A toy drone's rotors each have two blades that swing freely on posts, so that they fold for storage and give way in a crash. This is the blade for the rotors that turn anticlockwise, seen from above.

Datum: the post's axis and the floor of the hub's slot.

- Post: 3.2 mm diameter, 6.5 mm from the rotor's axis. The slot is 2.6 mm high and the hub's bar 6.4 mm wide.
- Swing: at least 90 degrees to both sides.
- Room: tips within 70 mm of the rotor's axis, as the next rotor is close. Nothing may hang more than 6 mm below the slot's floor.
- Lift: 0.2 N a blade in hover at 5,000 rpm, 0.3 N at most, at up to 6,000 rpm.
- Hover power decides the flight time.
- It hits walls and floors often, near people.
- Two blades on each of two such rotors: 400,000 a year.

Crashes settle the material: polypropylene bends and springs back, and at 0.9 g/cm³ it keeps the pull on the post low. It is injection moulded.

The blade reaches 62 mm from its post, or 68.4 mm from the rotor's axis. It is widest, 21 mm, about a third of the way out, and narrows to 10.5 mm. Pitch falls from 20 to 12 degrees, because the tip moves faster. The trailing edge hangs 5.3 mm below the slot's floor.

The section is an aerofoil, 1.6 mm thick at the root and 1.0 mm at the tip. It keeps at least 0.7 mm (0.8 mm measured upright) so that the mould fills, then runs out to 0.3 mm over the last 8 % of the width. The tip's corners are rounded.

The eye is 2.4 mm high with a 3.4 mm bore, so it swings freely. At 6,000 rpm the 0.9 g blade pulls 0.0009 × 0.036 × 628² = 13 N. The eye's two 1.5 mm sides carry that at 1.8 MPa.

The model, in FreeCAD:

```python
"""Propeller blade CCW. The post's axis is x = y = 0, the blade points to +x, and the slot's floor lies at z = 58."""

import math
import FreeCAD as App
import Part
from FreeCAD import Vector

HUB_W = 6.4
HUB_Z = 55.5
HUB_T = 2.5
EYE_T = 2.4
EYE_PLAY = 0.1
HUB_POST_D = 3.2
EYE_Z = HUB_Z + HUB_T + EYE_PLAY
BLADE = [  # along the blade; leading and trailing edge across it; their heights; greatest thickness
    (2.0, 2.0, -2.0, 59.6, 59.0, 1.6), (3.4, 3.6, -3.3, 59.9, 58.7, 1.6), (5.5, 5.2, -5.0, 60.4, 57.9, 1.6), (9, 6.5, -7.5, 60.7, 56.7, 1.5),
    (14, 7.3, -10.6, 60.7, 54.7, 1.5), (18, 7.8, -12.8, 60.6, 53.2, 1.4), (22, 7.9, -13.4, 60.6, 52.9, 1.4), (30, 7.3, -11.9, 60.6, 53.8, 1.3),
    (38, 6.7, -10.1, 60.6, 55.2, 1.2), (46, 6.1, -8.4, 60.6, 56.5, 1.1), (54, 5.6, -6.7, 60.6, 57.6, 1.1), (62, 5.2, -5.3, 60.6, 58.4, 1.0)]
BLADE_TAIL, BLADE_CREST, BLADE_CAMBER, BLADE_TIP_R = 0.3, 0.25, 0.04, 2.5  # an aerofoil: round nose, thickest at a quarter of the chord, thin trailing edge
BLADE_WALL, BLADE_RUN_OUT = 0.8, 0.08  # it keeps the least wall that fills, up to this last share of the chord


def on_camber(row, u):
    """A point of one section's middle line; u runs from 0 at the leading edge to 1 at the trailing edge."""
    x, front, back, high, low, _ = row
    return Vector(x, front + (back - front) * u, high + (low - high) * u + 4 * u * (1 - u) * BLADE_CAMBER * max(front - back - 6, 0))


def aerofoil(row):
    thick, knee = row[-1], 1 - BLADE_RUN_OUT
    spots = (0.01, 0.04, 0.12, BLADE_CREST, 0.5, 0.75, knee)
    nose = lambda u: thick * math.sqrt(1 - (1 - u / BLADE_CREST) ** 2)
    back = lambda u: thick - (thick - BLADE_WALL) * ((u - BLADE_CREST) / (knee - BLADE_CREST)) ** 2
    skin = lambda s: [on_camber(row, u) + Vector(0, 0, s * (nose if u < BLADE_CREST else back)(u) / 2) for u in spots]
    points = [*reversed(skin(1)), on_camber(row, 0), *skin(-1)]
    steps = [*[-math.sqrt(u) for u in reversed(spots)], 0.0, *[math.sqrt(u) for u in spots]]
    tail = [points[-1], *[on_camber(row, 1) + Vector(0, 0, s * BLADE_TAIL / 2) for s in (-1, 1)], points[0]]
    curve = Part.BSplineCurve()
    curve.interpolate(Points=points, Parameters=steps)
    return Part.Wire([curve.toShape(), *[Part.LineSegment(a, b).toShape() for a, b in zip(tail, tail[1:])]])


def blade_loft(sections):
    """The root flares out to the widest section, and the outer panel tapers from there."""
    widest = max(range(len(BLADE)), key=lambda k: BLADE[k][1] - BLADE[k][2])
    root = Part.makeLoft(sections[:widest + 1], True, False, False, 8)
    panel = Part.makeLoft(sections[widest:], True, False, False, 8)
    return root.fuse(panel)


def blade_plan():
    """Rounds the two corners of the tip."""
    (x0, f0, b0, *_), (x1, f1, b1, *_) = BLADE[-2:]
    tip = x1 - 0.05
    bottom, height = 50, 15
    corners = [(-5, -20), (x0 - 1, -20), (x0 - 1, b0 - 0.5), (tip, b1 + 0.15), (tip, f1 - 0.15), (x0 - 1, f0 + 0.4), (x0 - 1, 20), (-5, 20)]
    points = [Vector(x, y, bottom) for x, y in corners]
    plan = Part.Face(Part.makePolygon(points + points[:1])).extrude(Vector(0, 0, height))
    tip_edges = [e for e in plan.Edges if abs(e.CenterOfMass.x - tip) < 0.001 and abs(e.Length - height) < 0.001]
    return plan.makeFillet(BLADE_TIP_R, tip_edges)


blade = blade_loft([aerofoil(row) for row in BLADE]).common(blade_plan())
eye = Part.makeCylinder(HUB_W / 2, EYE_T, Vector(0, 0, EYE_Z))
hole = Part.makeCylinder(HUB_POST_D / 2 + EYE_PLAY, EYE_T, Vector(0, 0, EYE_Z))

result = blade.fuse(eye).cut(hole).removeSplitter()
Part.show(result)
```
